- The job: back up a piezo stack against an adjusting screw, and let the stack line itself up.
- Take the centre of the stack's rear face as datum, with the stack's line horizontal.
- Stack: 5 x 5 mm ceramic face, glued on; bending or twist would crack it.
- Screw: on the same line, with a hardened ball of 2.5 mm diameter at its tip. It is turned under load to set the zero.
- Room: a wall 3.3 mm behind the face, a floor 3.8 mm below the line, and a moving hub 4.5 mm to one side.
- Up to 450 N, always pressing.
- -20 to 80 °C, dry air, no grease.
- 300 needed yearly.

A ball in a cone centres the stack yet leaves it free to tilt, so a slightly skew face doesn't bend the ceramic. The cone is 120 degrees and 2.4 mm wide. The ball touches it on a ring of only 1.25 mm diameter, so the turning screw has little lever to twist the stack.

That small ring is hard pressed: 450 N / sin 60° over 3.9 mm of line is about 130 N/mm, near 1.9 GPa at the contact. The pad is therefore 420 stainless steel, turned with its cone and then hardened. The face to the ceramic is ground flat.

It is 2.5 mm thick, which leaves 1.8 mm behind the cone's point to spread the force, and 0.8 mm to the wall. The 7 mm diameter covers the ceramic almost to its corners and clears the floor by 0.3 mm and the hub by at least 1 mm.

CAD program (CadQuery, mm):

```python
"""Rear pad, drawn upright: the origin is the centre of the face to the ceramic, and Z runs along the stack's line towards the screw."""

from math import radians, tan
import cadquery as cq

PAD_D = 7
REAR_PAD_T = 2.5
CONE_D = 2.4
CONE_ANGLE = 120
CONE_DEPTH = CONE_D / 2 / tan(radians(CONE_ANGLE / 2))

# Half section in the XZ plane, turned about the Z axis
result = (
    cq.Workplane("XZ")
    .moveTo(0, 0)
    .lineTo(PAD_D / 2, 0)
    .lineTo(PAD_D / 2, REAR_PAD_T)
    .lineTo(CONE_D / 2, REAR_PAD_T)
    .lineTo(0, REAR_PAD_T - CONE_DEPTH)
    .close()
    .revolve(360, (0, 0, 0), (0, 1, 0))
)
```
